Tools bolt to this last piece of a robot arm. Its outer face, the datum, follows ISO 9409-1-50-4-M6. The arm's 76 mm end disc meets it 32.5 mm behind, with a 56 mm spigot 1.5 mm high, four M3 screws on a 63 mm circle that reach 6.8 mm in, and a 3 mm pin on that circle, 4 mm deep and 10° anticlockwise from one of the screws, seen from the arm.

Light from a board 52 mm across must get out all round between 24.5 and 32.5 mm, through a ring with a 70.2 mm bore. An M8 socket with a hexagon 11 mm across its corners enters from the side, 16.5 mm up, and its leads need room to lie in a loop. The tool weighs 8 kg, with its centre up to 80 mm from the middle of the face, and the arm turns it with up to 36 N m. Expect coolant, and 600 a year.

The standard fixes the front: a 63 mm pilot, a 31.5 mm recess, four M6 on 50 mm and a 6 mm pin hole. I turn it with the rest from 6061-T6, mill it, tumble it, and polish and plate it.

Behind the 76 mm body the load has to pass the lit band and still let light out on every side. Four lugs do this, from 56 to 70 mm across and 8 mm high, with windows 30 mm wide between them. Each lug has an M3 thread 8 mm deep, and one also holds the pin. At 36 N m the pin alone would press on the aluminium with about 100 MPa.

A room 40 mm across and 13 mm deep takes the socket's leads. A 5 mm floor is left between it and the recess. The M6 holes lie outside the room, so they stay closed against coolant. A flat milled on the side seats the socket.

The model, in CadQuery:

```python
"""Tool flange.

z = 0 lies 43 mm behind the outer face, which is at z = -43, and +z points back into the arm.
Of the sizes of the joint behind it, only r and port_z shape this part.
"""

import math
import cadquery as cq

TOOL_REACH = 93
EDGE, LEAD_IN = 0.3, 0.5
PITCH = {3: 0.5, 6: 1}
RUN_OUT = 3
R, PORT_Z = 38, 50
TOOL_FACE = PORT_Z - TOOL_REACH
LIGHT_Z, LIGHT_WIDTH, TOOL_CHAMFER = -10.5, 8, 1.5
TOOL_BACK = LIGHT_Z - LIGHT_WIDTH
ISO_PILOT_R, ISO_PILOT, ISO_RECESS_R, ISO_RECESS, ISO_BOLT_R, ISO_BOLT, ISO_PIN, ISO_DEPTH = 31.5, 7, 15.75, 6.5, 25, 6, 6, 7.5
LUG_R = 35
LUG_BORE_R = 28
LUG_START = 45
WINDOW = 30
TOOL_DOWEL = 3
TOOL_DOWEL_ANGLE = 55
TOOL_DOWEL_DEPTH = 4
TOOL_ROOM_R = 20
TOOL_ROOM_Z = -31.5
OUTLET_Z = -26.5
OUTLET_FACE = 36.5
OUTLET_FLAT = 12
OUTLET_THREAD = 8


def polar(radius, angle):
    return radius * math.cos(math.radians(angle)), radius * math.sin(math.radians(angle))


def at_angles(radius, angles):
    return [polar(radius, angle) for angle in angles]


def spaced(count, start=0):
    return [start + 360 * k / count for k in range(count)]


def drilled(thread, depth):
    return depth + RUN_OUT * PITCH[thread]


def half_section(outline):
    """The points of a profile through (r, z) corners; a third number is the corner's chamfer."""
    points = []
    for k, (r, z, *size) in enumerate(outline):
        corner = cq.Vector(r, z)
        if not size:
            points.append(corner)
            continue
        for beside in (outline[k - 1], outline[k + 1]):
            along = (cq.Vector(*beside[:2]) - corner).normalized()
            points.append(corner + along * size[0])
    return points


def bore(body, plane, points, diameter, depth):
    return body.copyWorkplane(cq.Workplane(plane)).pushPoints(points).hole(diameter, depth)


def tap(body, plane, points, thread, depth):
    body = bore(body, plane, points, thread, depth)
    return bore(body, plane, points, thread - PITCH[thread], drilled(thread, depth))


def ream(body, plane, points, diameter, depth):
    body = bore(body, plane, points, diameter, depth)
    return bore(body, plane, points, diameter - 0.2, depth + 1)


def lug_holes():
    return at_angles((LUG_R + LUG_BORE_R) / 2, spaced(4, LUG_START))


def tool_dowel():
    return at_angles((LUG_R + LUG_BORE_R) / 2, [TOOL_DOWEL_ANGLE])


LUG_THREAD = 8


def tool_flange_outline():
    shoulder = TOOL_FACE + ISO_PILOT
    return [
        (0, TOOL_FACE + ISO_RECESS), (ISO_RECESS_R, TOOL_FACE + ISO_RECESS), (ISO_RECESS_R, TOOL_FACE, LEAD_IN), (ISO_PILOT_R - 0.01, TOOL_FACE, LEAD_IN),
        (ISO_PILOT_R - 0.01, shoulder), (R, shoulder, TOOL_CHAMFER), (R, TOOL_BACK, EDGE), (LUG_R, TOOL_BACK), (LUG_R, LIGHT_Z, LEAD_IN),
        (LUG_BORE_R, LIGHT_Z, EDGE), (LUG_BORE_R, TOOL_BACK), (TOOL_ROOM_R, TOOL_BACK, EDGE), (TOOL_ROOM_R, TOOL_ROOM_Z), (0, TOOL_ROOM_Z)]


LUG_TOP = cq.Plane(origin=(0, 0, LIGHT_Z), xDir=(1, 0, 0), normal=(0, 0, 1))
FRONT = cq.Plane(origin=(0, 0, TOOL_FACE), xDir=(1, 0, 0), normal=(0, 0, -1))
OUTLET = cq.Plane(origin=(-OUTLET_FACE, 0, OUTLET_Z), xDir=(0, 0, 1), normal=(-1, 0, 0))

flange = cq.Workplane("XZ").polyline(half_section(tool_flange_outline())).close().revolve(360, (0, 0), (0, 1))

# windows between four lugs let the light out
back = cq.Workplane("XY", origin=(0, 0, TOOL_BACK))
flange = flange.cut(back.rect(2 * R, WINDOW).extrude(LIGHT_WIDTH).union(
    cq.Workplane("XY", origin=(0, 0, TOOL_BACK)).rect(WINDOW, 2 * R).extrude(LIGHT_WIDTH)))

flange = tap(flange, LUG_TOP, lug_holes(), 3, LUG_THREAD)
flange = ream(flange, LUG_TOP, tool_dowel(), TOOL_DOWEL, TOOL_DOWEL_DEPTH + 0.5)
flange = tap(flange, FRONT, at_angles(ISO_BOLT_R, spaced(4, 45)), ISO_BOLT, ISO_DEPTH)
flange = ream(flange, FRONT, [(-ISO_BOLT_R, 0)], ISO_PIN, ISO_RECESS)

flange = flange.cut(cq.Workplane(OUTLET).rect(OUTLET_FLAT, R).extrude(4))
flange = bore(flange, OUTLET, [(0, 0)], OUTLET_THREAD, OUTLET_FACE - TOOL_ROOM_R + 2)

result = flange
```
